- Connects a drone's propeller to its motor. Three of the six rotors turn left and three right; one design should serve both.
- Datum: the flat top of the motor's bell, 21 mm across, on the rotor's axis.
- Motor side: a 4 mm shaft stub stands 3 mm proud. Four M2.5 threads, 5 mm deep, lie on a 13 mm circle at 45° to the blades.
- Propeller side: the hub's lower face sits 12 mm above the datum. Hub 18 mm across and 9 mm high, bore for M6, two 3 mm drive holes 12 mm apart, square to the blades.
- Above the hub come a 2 mm cup floor, a 1.6 mm washer and a 7 mm M6 nut.
- Full thrust: 21 N of lift and 0.37 N m at 8,200 rpm; 0.45 N m while speeding up.
- Six a year.

At 8,200 rpm, running true matters most. I turn the seat and the M6 stud in one chucking from 6061-T6, and centre the piece on the motor by a 4.02 mm bore, 4 mm deep, over the 4 mm stub. The screws only clamp, and the friction under the piece passes on the motor's torque.

The body is 20 mm across and 12 mm high. Four 5 mm counterbores go 9.5 mm down and leave 2.5 mm under the screw heads, so M2.5 × 6 screws reach 3.5 mm into the bell. Between counterbore and stud, and between counterbore and rim, 1 mm remains.

Torque reaches the hub through two pins rather than the nut, so either direction works with the same thread. Each carries 0.45 / 0.012 = 38 N. Their holes are 2.48 mm for a press fit of 2.5 mm dowels, 4 mm deep, square to the blades and so between the screws.

The stud is 30 mm long with a rounded tip; hub, cup, washer and nut take 19.6 mm of it.

CAD program (CadQuery, mm):

```python
"""Propeller adapter."""

import cadquery as cq

PIN_TIGHT = 0.02                             # dowels' holes are reamed this much under size
SHAFT_D = 4
SHAFT_STUB = 3
ADAPTER_D, ADAPTER_H, ADAPTER_PCD, ADAPTER_GRIP, ADAPTER_BORE = 20, 12, 13, 2.5, 5
ADAPTER_SCREWS, DRIVE_PIN, DRIVE_PIN_IN = [45, 135, 225, 315], (2.5, 8), 4   # two pins drive the hub
STUD_D = 6
STUD_L = 30
STUD_TIP = 2.5
PEG_SPAN = 12


def spun(points):
    """A solid of revolution about z, from its radii and heights."""
    return cq.Workplane("XZ").polyline(points).close().revolve(360, (0, 0, 0), (0, 1, 0))


top, stud = ADAPTER_H + STUD_L, STUD_D / 2
adapter = (
    spun([(0, 0), (ADAPTER_D / 2, 0), (ADAPTER_D / 2, ADAPTER_H - 0.4), (ADAPTER_D / 2 - 0.4, ADAPTER_H), (stud, ADAPTER_H),
          (stud, top), (0, top)])
    .faces(">Z").edges().fillet(STUD_TIP)
    .cut(cq.Workplane("XY").circle(SHAFT_D / 2 + 0.01).extrude(SHAFT_STUB + 1))   # pilot for the motor's shaft
    .cut(cq.Workplane("XY").circle(SHAFT_D / 2 - 0.1).extrude(SHAFT_STUB + 2))
    .cut(cq.Workplane(obj=cq.Solid.makeCone(SHAFT_D / 2 + 0.4, SHAFT_D / 2, 0.4)))
    .copyWorkplane(cq.Workplane("XY", origin=(0, 0, ADAPTER_H)))
    .polarArray(ADAPTER_PCD / 2, ADAPTER_SCREWS[0], 360, 4)
    .cboreHole(2 * 1.35, ADAPTER_BORE, ADAPTER_H - ADAPTER_GRIP)
    .copyWorkplane(cq.Workplane("XY", origin=(0, 0, ADAPTER_H)))
    .pushPoints([(0, PEG_SPAN / 2), (0, -PEG_SPAN / 2)])
    .hole(DRIVE_PIN[0] - PIN_TIGHT, DRIVE_PIN_IN)
)

result = adapter
```
